Under the floor of a line-marking robot hang a pump and a spray valve. They should come off together, on one piece. Datum: the floor's underside, below the axle's middle; x forward, y left, depths downward.

The floor offers M5 threads at x -20 and 0, y ±128. The pump weighs 0.8 kg. Its flat base stands upright, facing forward, at x -38, with M5 threads at y ±48, depths 23 and 51; its centre is 38 mm behind that face. The valve is a 30 mm cube centred at x 0, y 0, depth 34, with M4 threads in its front face at y ±10. The valve's height has to be adjustable by some 8 mm either way, to set the nozzle, whose tip is at depth 70. Nothing else may hang as low as that tip. Expect road spray, pigment and a garden hose every day.

Daily washing and stone chips would soon get under a coating, so I use bare 304 stainless, 2 mm, laser cut and bent.

The shape follows the two mounting faces. A flat top lies against the floor, with wings out to y ±138 for the four M5 screws. The rear leg, 124 wide, turns down so that its outer face is at x -38 and takes the pump's base. The front leg, 44 wide, turns down so that its inner face is at x 15 and meets the front of the valve. The legs end at depths 59 and 54, above the nozzle's tip. At a 3 g bump the pump's moment is 24 N x 38 mm = 0.9 N m, which is little for a leg of that width.

The valve's two holes are upright slots, 4.5 x 24, which give almost 10 mm of adjustment each way. Pump, valve and the hose between them can be joined on the bench before the carrier goes up.

CAD program (CadQuery, mm):

```python
"""Spray carrier. x and y are as in the brief; z points up, and z = 0 is the underside of the flat top, at depth 2.
FLOOR_Z, PUMP_Z and VALVE_Z are heights above the road, which is at depth 110."""

import math
import cadquery as cq

SHEET, BEND_R = 2, 2
FOLD = SHEET + BEND_R
CLEAR = {3: 3.4, 4: 4.5, 5: 5.5, 6: 6.6, 8: 9}
FLOOR_Z = 110
PUMP_Z = 73
PUMP_BASE_X = -38
PUMP_SCREWS = [(y, z) for y in (-48, 48) for z in (PUMP_Z - 14, PUMP_Z + 14)]
CARRIER_SCREWS = [(x, y) for x in (-20, 0) for y in (-128, 128)]
VALVE = 30
VALVE_Z = 76
VALVE_SCREW_Y = (-10, 10)


def across(x):
    """The plane at x, with y and z as its axes."""
    return cq.Workplane("YZ", origin=(x, 0, 0))


def both_sides(half):
    """An outline from its half on the +y side."""
    return [*half, *[(x, -y) for x, y in reversed(half)]]


def flange(x, side, width, drop):
    """A bend down from the top's edge at x, towards side (-1 or 1), and the flange beyond it."""
    s = math.sqrt(0.5)
    inner, outer = x + side * BEND_R, x + side * FOLD
    return (
        cq.Workplane("XZ")
        .moveTo(x, 0)
        .threePointArc((x + side * BEND_R * s, BEND_R * s - BEND_R), (inner, -BEND_R))
        .lineTo(inner, -BEND_R - drop)
        .lineTo(outer, -BEND_R - drop)
        .lineTo(outer, -BEND_R)
        .threePointArc((x + side * FOLD * s, FOLD * s - BEND_R), (x, SHEET))
        .close()
        .extrude(width / 2, both=True)
        .edges("|X")
        .fillet(6)
    )


x0, x1, top, wing = PUMP_BASE_X + FOLD, VALVE / 2 - BEND_R, FLOOR_Z - SHEET, CARRIER_SCREWS[-1][1] + 10

carrier = (
    cq.Workplane("XY")
    .polyline(both_sides([(x0, 62), (x0 + 4, 62), (x0 + 4, wing), (x1 - 2, wing), (x1 - 2, 22), (x1, 22)]))
    .close()
    .extrude(SHEET)
    .edges("|Z")
    .edges(">Y or <Y")
    .fillet(6)
    .union(flange(x0, -1, 124, 55))
    .union(flange(x1, 1, 44, 50))
)

carrier_holes = cq.Workplane("XY").pushPoints(CARRIER_SCREWS).circle(CLEAR[5] / 2).extrude(SHEET)
pump_holes = (
    across(PUMP_BASE_X)
    .pushPoints([(y, z - top) for y, z in PUMP_SCREWS])
    .circle(CLEAR[5] / 2)
    .extrude(SHEET)
)
valve_slots = (
    across(VALVE / 2)
    .pushPoints([(y, VALVE_Z - top) for y in VALVE_SCREW_Y])
    .rect(4.5, 24)
    .extrude(SHEET)
    .edges("|X")
    .fillet(2)
)

result = carrier.cut(carrier_holes).cut(pump_holes).cut(valve_slots)
```
